The motor of a model crawler drives its gearbox through this small gear. Heights are from the motor's mounting face.

- Shaft: 3.175 mm, ending at 15 mm, with a flat 1.25 mm from its centre that starts at 5 mm.
- Motor boss: 13 mm across, up to 3.5 mm.
- Mate: an acetal gear with 88 teeth, module 0.5, 20 degrees, between 4.5 and 9.5 mm, with its axis 26.5 mm away.
- Cover: 13.8 mm inside diameter, ending at 16 mm.
- Torque 0.11 N m with the motor stalled; up to 7,500 rpm.
- It must come off for a motor change.
- Dry, with some dust.
- 4,000 a year.

The distance of 26.5 mm leaves 106 - 88 = 18 teeth for the pinion. The stalled motor loads a tooth with 0.11 / 0.0045 = 24 N, about 31 MPa at its root over the 5 mm of contact. Free-cutting steel bears that without hardening, since the mate is acetal. It is turned, hobbed and blackened.

The teeth run from 4.2 to 9.8 mm, which is 0.3 mm past the mate on each side and 0.7 mm clear of the boss. A hub carries on to the shaft's end at 15 mm. It is 7.6 mm across, just under the tooth roots at 7.75 mm, so the hob can run out over it.

An M3 set screw in the hub, 12.5 mm from the motor, bears on the shaft's flat. It turns the pinion and lets it come off. The hub wall gives it 2.2 mm of thread. The bore is 3.2 mm, a slide fit.

CAD program (build123d, mm):

```python
"""Motor pinion. z runs along the shaft, away from the motor, whose mounting face is at z = 11.5."""

import math
from build123d import *

SIDES = (-1, 1)
DRAFT = 1
MODULE = 0.5
PINION_TEETH = 18
BACKLASH = 0.05
SPUR_FACE = (16, 21)
X = Vector(1, 0, 0)
Z = Vector(0, 0, 1)
ORIGIN = Vector(0, 0, 0)
CUT = Mode.SUBTRACT


def polar(r, degrees, about=(0, 0)):
    return about[0] + r * math.cos(math.radians(degrees)), about[1] + r * math.sin(math.radians(degrees))


def pitch_r(teeth):
    return MODULE * teeth / 2


def disc(r, at=(0, 0)):
    return Face(Wire.make_circle(r, Plane((*at, 0))))


def top(z):
    """Sketch plane x, y at a height."""
    return Plane.XY.offset(z)


def prism(sketch, plane, height, draft=0):
    """An extrusion that narrows away from its plane by the draft."""
    way = plane.z_dir * math.copysign(1, height)
    solid = Solid.extrude(plane * sketch, way * abs(height))
    if draft:
        walls = [f for f in solid.faces() if abs(f.normal_at().dot(way)) < 0.5]
        solid = solid.draft(walls, Plane(plane.origin, z_dir=way), draft)
    return solid


def pad(sketch, plane, *heights, draft=DRAFT, mode=Mode.ADD):
    """Extrudes a sketch by one height, or to both sides of a parting plane by two."""
    halves = [prism(sketch, plane, height, draft) for height in heights]
    add(halves[0].fuse(*halves[1:]) if halves[1:] else halves[0], mode=mode)


def pocket(sketch, plane, *depths, draft=DRAFT):
    pad(sketch, plane, *depths, draft=draft, mode=CUT)


def section(profile):
    """A closed profile of points (r, z) on the XZ plane. A third number is the radius of the arc that ends there, positive anticlockwise."""
    with BuildSketch() as sketch:
        with BuildLine():
            for a, b in zip(profile, [*profile[1:], profile[0][:2]]):
                RadiusArc(a[:2], b[:2], -b[2]) if len(b) > 2 else Line(a[:2], b)
        make_face()
    return Plane.XZ * sketch.face()


def spun(profile, at=ORIGIN, way=Z, mode=Mode.ADD):
    """Revolves a profile about an axis."""
    add(Plane(at, z_dir=way) * Solid.revolve(section(profile), 360, Axis.Z), mode=mode)


def turned(outside, bore=None):
    """Revolves a lathe piece: outside and bore both run along rising z."""
    spun([*outside, *(reversed(bore) if bore else [(0, outside[-1][1]), (0, outside[0][1])])])


def stud(at, way, d, length, draft=0, mode=Mode.ADD):
    pad(disc(d / 2), Plane(at, z_dir=way), length, draft=draft, mode=mode)


def hole(at, way, d, depth, draft=0):
    stud(at, way, d, depth, draft, CUT)


def half_tooth(teeth, r, module=MODULE, shift=0, backlash=BACKLASH):
    """Half the angle of a 20 degree involute tooth at a radius, in degrees."""
    pitch, pressure = module * teeth / 2, math.radians(20)
    roll = math.acos(min(1, pitch * math.cos(pressure) / r))
    thickness = module * (math.pi / 2 + 2 * shift * math.tan(pressure)) - backlash
    return math.degrees(thickness / 2 / pitch + math.tan(pressure) - pressure - math.tan(roll) + roll)


def gear(teeth):
    """A spur gear's outline, with a tooth on +x."""
    root, tip = pitch_r(teeth) - 1.25 * MODULE, pitch_r(teeth) + MODULE
    start = max(root + 0.1, pitch_r(teeth) * math.cos(math.radians(20)))
    edges, step = [], 360 / teeth
    for k in range(teeth):
        up, down = ([polar(r, k * step + s * half_tooth(teeth, r)) for r in (start, (start + tip) / 2, tip)] for s in SIDES)
        feet = [polar(root, a * step + s * half_tooth(teeth, start)) for a, s in ((k, -1), (k, 1), (k + 1, -1))]
        edges += [Edge.make_line(feet[0], up[0]), Edge.make_three_point_arc(*up), Edge.make_line(up[2], down[2]),
                  Edge.make_three_point_arc(*down[::-1]), Edge.make_line(down[0], feet[1]), Edge.make_line(feet[1], feet[2])]
    return Face(Wire(edges))


def tip_r(teeth):
    return pitch_r(teeth) + MODULE


def cut_teeth(teeth, low, high):
    pocket(disc(tip_r(teeth) + 1) - gear(teeth), top(low), high - low, draft=0)


PINION_FACE, PINION_TOP, SET_SCREW_Z = (SPUR_FACE[0] - 0.3, SPUR_FACE[1] + 0.3), 26.5, 24
PINION_OUT = [(tip_r(PINION_TEETH), PINION_FACE[0]), (tip_r(PINION_TEETH), PINION_FACE[1]), (3.8, PINION_FACE[1]), (3.8, PINION_TOP)]
PINION_BORE = [(1.6, PINION_FACE[0]), (1.6, PINION_TOP)]

with BuildPart() as pinion:
    turned(PINION_OUT, PINION_BORE)
    cut_teeth(PINION_TEETH, *PINION_FACE)
    hole((0, 0, SET_SCREW_Z), X, 3, 5)

result = pinion.part
```
